We need 1,000 barrels a year for an air cylinder with a 25.4 mm piston bore and 101.6 mm of travel. Each end fits over a spigot 25.3 mm across and 4.5 mm long that carries an O-ring, and butts on the block behind it; the piston is 17.4 mm long and must stop 1.5 mm short of each spigot. Four tie rods, 4.76 mm thick on a 26 mm square, pass outside and squeeze the barrel endways with 4.8 kN in all. The piston's rubber cups and acetal ring rub along it at up to 500 mm/s, and cushioned air peaks at 25 bar.

Length follows from what is inside: 101.6 + 17.4 + 2 x 1.5 + 2 x 4.5 = 131 mm.

The tie rods leave 32 mm between them across the diagonal. A 28.6 mm outside clears each by 1.7 mm and gives a 1.6 mm wall. At 25 bar the hoop stress is 2.5 x 25.4 / 3.2 = 20 MPa.

Precision drawn 6063-T6 tube comes with the bore nearly to size, so a light hone brings it to H9 and Ra 0.4, and the only other cutting is at the ends. Hard anodising gives the seals a surface that wears slowly. A coat 25 µm thick grows inward by half of that and closes the bore by 25 µm, so the hone leaves the bore that much larger. The coat also roughens the bore, which is then lightly polished back to Ra 0.4.

Each mouth opens to 26.4 mm over 1 mm, so that O-ring and piston cups slide in without being cut. That leaves the end faces as the weakest section under the clamp: 4,800 N on 95 mm² is 51 MPa, well within the alloy.

The model, in CadQuery:

```python
"""Cylinder tube."""

import cadquery as cq

TUBE_D, TUBE_L = 28.6, 131
BORE, TUBE_LEAD, TUBE_LEAD_L = 25.4, 0.5, 1


def half_section(*points):
    """The half section of a round piece, from (diameter, z) points."""
    return cq.Workplane("XZ").polyline([(d / 2, z) for d, z in points]).close()


mouth = BORE + 2 * TUBE_LEAD
tube = half_section(
    (mouth, 0), (TUBE_D, 0), (TUBE_D, TUBE_L), (mouth, TUBE_L),
    (BORE, TUBE_L - TUBE_LEAD_L), (BORE, TUBE_LEAD_L),
).revolve(360, (0, 0, 0), (0, 1, 0))

result = tube
```
